This part rides on a camera gimbal's pan horn and holds its tilt servo. Datum: tilt axis at mid-width; x aft, y right, z up, in mm.

- Pan horn: axis at x −2, y 0; hub Ø6.1. Blades 1.2 thick, top at z −4.25, reach 8.5 aft and 6.5 each side, 4.4 tapering to 3.2 wide. Holes at 7 aft and 5 each side. Pan servo's top: z −8.3.
- Tilt servo: case x −4.15 to 15.55, y −10.2 to 9.9, z −4.15 to 4.3. Ears rest at y −5; holes at x −7.2 and 18.6, z 0.
- Far pivot: Ø4 sleeve seats at y 12.3; its M2 screw reaches y 10.3.
- Yoke swings 25° down, 45° up: crossbar 9.9 from the axis; beyond y 11.4, bosses 6.8 ahead of it.
- Vertical cable sleeve, Ø3.5, at x 18.9, y 8.
- Torque 78 N·mm about either axis; 60 °C.
- 200 a year.

Two servos meet in this part, so most of its shape is seats. PETG softens about 20 °C above the required 60 °C, and printing floor-down suits 200 a year without tooling.

The floor is 2.45 mm thick. The horn drops into a pocket that leaves 1.15 mm under its blades, where three screws from below carry 78 / 17 = 4.6 N each. A 6.2 mm bore centres the hub.

The servo slides under a 0.7 mm lip, and its ears screw into holes 5 mm deep. At 25.8 mm apart, they see 3 N each at stall. The lip's underside and the rear gusset slope at 45°, so they print without supports.

At the far pivot, a 3 mm hole takes a brass M2 insert, so the sleeve seats on metal. That wall's nose is rounded to 5.5 mm about the axis, because a square corner would stand at 7.8 mm, in the path of the yoke's bosses. The front ear seat stops at 9.3 mm, 0.6 mm inside the crossbar. A 3.4 mm clip squeezes the cable sleeve.

The model, in FreeCAD:

```python
"""Carrier."""

import math

import FreeCAD as App
import Part
from FreeCAD import Vector

TILT_X, TILT_Z = 2, 31
LEAD_IN = 0.3
SLIP, POCKET_ROOM = 0.3, 0.2  # room between a print and the servo, and all round a horn
SERVO_L = 19.7
SERVO_W = 8.3
SERVO_FRONT = -SERVO_W / 2
SERVO_REAR = SERVO_FRONT + SERVO_L
SERVO_MID = SERVO_FRONT + SERVO_L / 2
EAR_SPAN = 29.3
EAR_Z = 14.9
EAR_PITCH = 25.8
LABEL_T = 0.15
HUB_D = 6.1
BLADE_T = 1.2
BLADE_ROOT = 4.4
BLADE_TIP = 3.2
PAN_BLADES = {0: 8.5, 90: 6.5, 270: 6.5}
CROSS_TOP = 26.75
BLADE_HOLES = (5, 7)
BLADE_SCREWS_AT = [(BLADE_HOLES[1], 0), (0, BLADE_HOLES[0]), (0, -BLADE_HOLES[0])]
BLADE_SCREW_CLEAR = 1.5
NUT_D = 3
SERVO_Y = 9.9  # bottom of the tilt servo's case
FLOOR_TOP, FLOOR_BOTTOM = -SERVO_W / 2, -6.6
RIM_TOP, RIM_CORNER, RIM_LIP = 5.5, 2.5, 0.7
RIM_BEAD, RIM_EDGE, RIM_BLEND = 0.35, 0.3, 0.6
FAR_WALL_IN, FAR_WALL_OUT = SERVO_Y + SLIP, 12.3
REAR_WALL_IN, REAR_WALL_T = SERVO_REAR + SLIP, 1
EAR_SEAT_Y = SERVO_Y - EAR_Z
EAR_BOSS_T, EAR_BOSS_R, EAR_POST_TOP = 1.6, 3.6, 5.1
EAR_HOLES_X = (SERVO_MID - EAR_PITCH / 2, SERVO_MID + EAR_PITCH / 2)
EAR_PILOT, EAR_BARREL_R, EAR_BARREL_L = 1.2, 1.8, 5
SWING_R = 9.3  # the yoke's crossbar swings outside this radius
PAN_PAD_R, PAN_LOBE = 4.6, (6.8, 15.8, 2.2)
HUB_BORE = 6.2  # 0.1 free on the horn's hub
WINDOW_AT, WINDOW_SIZE, WINDOW_R = (10.8, 2.5), (6, 9), 1.5  # lightens the floor
CLIP_X, CLIP_Y, CLIP_BORE, CLIP_WALL, CLIP_MOUTH = 18.9, 8, 3.4, 1.2, 1.5


def floor_plane(z):
    """A plane at z on which x and y are drawn as they stand."""
    return App.Placement(Vector(0, 0, z), App.Rotation())


def side_plane(y):
    """A plane at y on which x and z are drawn as they stand; it faces -y."""
    return App.Placement(Vector(0, y, 0), App.Rotation(Vector(1, 0, 0), 90))


def cross_plane(x):
    """A plane at x on which y and z are drawn as they stand; it faces +x."""
    return App.Placement(Vector(x, 0, 0), App.Rotation(Vector(1, 1, 1), 120))


def outline(corners, plane):
    """A polygon of (u, v, radius) corners."""
    bends = []
    for i, (u, v, radius) in enumerate(corners):
        before, after = corners[i - 1], corners[(i + 1) % len(corners)]
        p = Vector(u, v, 0)
        a = (Vector(before[0], before[1], 0) - p).normalize()
        b = (Vector(after[0], after[1], 0) - p).normalize()
        half = a.getAngle(b) / 2
        reach = radius / math.tan(half)
        middle = p + (a + b).normalize() * (radius / math.sin(half) - radius)
        bends.append([plane.multVec(q) for q in (p + a * reach, middle, p + b * reach)])
    edges = []
    for i, (start, middle, end) in enumerate(bends):
        last = bends[i - 1][2]
        if (start - last).Length > 1e-6:
            edges.append(Part.LineSegment(last, start).toShape())
        if corners[i][2]:
            edges.append(Part.Arc(start, middle, end).toShape())
    return Part.Face(Part.Wire(edges))


def rounded_rectangle(x, y, length, width, radius, plane):
    """A rectangle centred on x, y with round corners."""
    u, v = length / 2, width / 2
    return outline([(x - u, y - v, radius), (x + u, y - v, radius), (x + u, y + v, radius), (x - u, y + v, radius)], plane)


def spandrel(radius, plane):
    """The area between a square corner at the plane's origin and its rounding."""
    m = radius * (1 - math.sqrt(0.5))
    o, a, middle, b = [plane.multVec(Vector(u, v, 0)) for u, v in ((0, 0), (radius, 0), (m, m), (0, radius))]
    return Part.Face(Part.Wire([
        Part.LineSegment(o, a).toShape(),
        Part.Arc(a, middle, b).toShape(),
        Part.LineSegment(b, o).toShape(),
    ]))


def countersunk(radius, mouth, depth, angle, at, direction):
    """A countersunk hole of a depth from its mouth."""
    cone = Part.makeCone(mouth, 0, mouth / math.tan(math.radians(angle / 2)), at, direction)
    return Part.makeCylinder(radius, depth, at, direction).fuse(cone)


def blades(reaches, height, room=0):
    """The hub and tapered blades of a horn, or with room their pocket."""
    root, tip = BLADE_ROOT / 2 + room, BLADE_TIP / 2 + room
    arms = []
    for angle, reach in reaches.items():
        turned = App.Placement(Vector(0, 0, 0), App.Rotation(Vector(0, 0, 1), angle))
        arm = outline([(0, -root, 0), (reach + room, -tip, 1), (reach + room, tip, 1), (0, root, 0)], turned)
        arms.append(arm.extrude(Vector(0, 0, height)))
    return Part.makeCylinder(HUB_D / 2 + room, height).multiFuse(arms).removeSplitter()


front, rear = -RIM_TOP, REAR_WALL_IN + REAR_WALL_T
floor_t = FLOOR_TOP - FLOOR_BOTTOM
ear_tip = SERVO_MID + EAR_SPAN / 2 + SLIP
bottom = floor_plane(FLOOR_BOTTOM)
downward = App.Rotation(Vector(1, 0, 0), -90)  # draws x as it stands and y down along -z

carrier = outline([(front, EAR_SEAT_Y, 0), (rear, EAR_SEAT_Y, 0), (rear, FAR_WALL_OUT, RIM_CORNER), (front, FAR_WALL_OUT, 0)], bottom)
carrier = carrier.extrude(Vector(0, 0, RIM_TOP - FLOOR_BOTTOM))

# The servo's room leaves floor, rear wall and far wall, with a lip over the case
lip_y, lip_z = FAR_WALL_IN - RIM_LIP, SERVO_W / 2 + LABEL_T
room = outline([(EAR_SEAT_Y, FLOOR_TOP, 0), (FAR_WALL_IN, FLOOR_TOP, 0), (FAR_WALL_IN, lip_z, 0), (lip_y, lip_z + RIM_LIP, RIM_BEAD),
                (lip_y, RIM_TOP, RIM_BEAD), (FAR_WALL_IN, RIM_TOP, 0), (FAR_WALL_IN, RIM_TOP + 1, 0), (EAR_SEAT_Y, RIM_TOP + 1, 0)],
               cross_plane(REAR_WALL_IN))
carrier = carrier.cut(room.extrude(Vector(front - REAR_WALL_IN, 0, 0)))

# The far wall's nose is round about the tilt axis
nose = spandrel(RIM_TOP, App.Placement(Vector(front, 0, RIM_TOP), downward))
carrier = carrier.cut(nose.extrude(Vector(0, FAR_WALL_OUT, 0))).removeSplitter()

# The rim's outer edge is rounded
top = [e for e in carrier.Edges if e.CenterOfMass.z > RIM_TOP - 0.001]
carrier = carrier.makeFillet(RIM_EDGE, [e for e in top if e.CenterOfMass.x > rear - RIM_EDGE or e.CenterOfMass.y > FAR_WALL_OUT - RIM_EDGE])

# Seat of the front ear, inside the crossbar's swing
along = Vector(0, EAR_BARREL_L, 0)
post = outline([(SERVO_FRONT - SLIP, FLOOR_BOTTOM, 0), (SERVO_FRONT - SLIP, EAR_POST_TOP, 1),
                (-SWING_R - 1, EAR_POST_TOP, 0), (-SWING_R - 1, FLOOR_BOTTOM, 0)], side_plane(EAR_SEAT_Y)).extrude(along)
post = post.common(Part.makeCylinder(SWING_R, EAR_BARREL_L, Vector(0, EAR_SEAT_Y, 0), Vector(0, 1, 0)))
post = post.cut(spandrel(EAR_BOSS_R, App.Placement(Vector(-SWING_R, EAR_SEAT_Y, EAR_POST_TOP), downward)).extrude(along))
slope = outline([(EAR_SEAT_Y + EAR_BOSS_T, EAR_POST_TOP, 0), (EAR_SEAT_Y + EAR_BARREL_L, EAR_BARREL_R, 0),
                 (EAR_SEAT_Y + EAR_BARREL_L, EAR_POST_TOP, 0)], cross_plane(0))
post = post.cut(slope.extrude(Vector(-SWING_R, 0, 0)))
carrier = carrier.fuse(post).removeSplitter()

# Seat of the rear ear
ear = outline([(REAR_WALL_IN, FLOOR_BOTTOM, 0), (ear_tip - floor_t, FLOOR_BOTTOM, 0), (ear_tip, FLOOR_TOP, EAR_BOSS_R),
               (ear_tip, RIM_TOP, EAR_BOSS_R), (REAR_WALL_IN, RIM_TOP, 0)], side_plane(EAR_SEAT_Y))
carrier = carrier.fuse(ear.extrude(Vector(0, EAR_BOSS_T, 0))).removeSplitter()

# It blends into the rear wall
blend = spandrel(RIM_BLEND, App.Placement(Vector(rear, EAR_SEAT_Y + EAR_BOSS_T, EAR_BARREL_R), App.Rotation()))
carrier = carrier.fuse(blend.extrude(Vector(0, 0, RIM_TOP - RIM_EDGE - EAR_BARREL_R))).removeSplitter()

# Barrel of the rear ear's screw, on a 45 degree gusset
barrel = outline([(rear, -EAR_BARREL_R - (ear_tip - rear), 0), (ear_tip, -EAR_BARREL_R, 0), (ear_tip, EAR_BARREL_R, 0),
                  (rear, EAR_BARREL_R, 0)], side_plane(EAR_SEAT_Y))
carrier = carrier.fuse(barrel.extrude(along)).removeSplitter()
for x in EAR_HOLES_X:
    carrier = carrier.cut(countersunk(EAR_PILOT / 2, EAR_PILOT / 2 + LEAD_IN, EAR_BARREL_L, 90, Vector(x, EAR_SEAT_Y, 0), Vector(0, 1, 0)))

# Hole of the idler screw's heat-set nut; its lead-in takes the melt, which would hold the sleeve off the brass
carrier = carrier.cut(countersunk(NUT_D / 2, NUT_D / 2 + LEAD_IN, FAR_WALL_OUT - SERVO_Y, 90, Vector(0, FAR_WALL_OUT, 0), Vector(0, -1, 0)))

# Pad round the pan horn, and behind the rear wall the clip that takes both cables
up = Vector(0, 0, floor_t)
pad = Part.makeCylinder(PAN_PAD_R, floor_t, Vector(-TILT_X, 0, FLOOR_BOTTOM))
lobe = rounded_rectangle(-TILT_X, 0, *PAN_LOBE, bottom).extrude(up)
clip_r = CLIP_BORE / 2 + CLIP_WALL
clip = outline([(CLIP_X - CLIP_BORE, CLIP_Y - clip_r, 0), (CLIP_X + clip_r, CLIP_Y - clip_r, clip_r),
                (CLIP_X + clip_r, CLIP_Y + clip_r, clip_r), (CLIP_X - CLIP_BORE, CLIP_Y + clip_r, 0)], bottom).extrude(up)
carrier = carrier.multiFuse([pad, lobe, clip]).removeSplitter()
carrier = carrier.cut(Part.makeCylinder(CLIP_BORE / 2, floor_t, Vector(CLIP_X, CLIP_Y, FLOOR_BOTTOM)))
carrier = carrier.cut(Part.makeBox(CLIP_BORE, CLIP_MOUTH, floor_t, Vector(CLIP_X, CLIP_Y - CLIP_MOUTH / 2, FLOOR_BOTTOM)))
carrier = carrier.cut(rounded_rectangle(*WINDOW_AT, *WINDOW_SIZE, WINDOW_R, bottom).extrude(up))

# The pan horn drops into the floor from above: its blades are screwed down on the pocket's bottom, and the tilt servo covers them
seat = Vector(-TILT_X, 0, CROSS_TOP - BLADE_T - TILT_Z)
down = Vector(0, 0, -1)
carrier = carrier.cut(blades(PAN_BLADES, EAR_POST_TOP - seat.z, POCKET_ROOM).translated(seat))
carrier = carrier.cut(countersunk(HUB_BORE / 2, HUB_D / 2 + POCKET_ROOM, floor_t, 60, seat, down))
for x, y in BLADE_SCREWS_AT:
    carrier = carrier.cut(Part.makeCylinder(BLADE_SCREW_CLEAR / 2, floor_t, seat + Vector(x, y, 0), down))

result = carrier.removeSplitter()
Part.show(result)
```
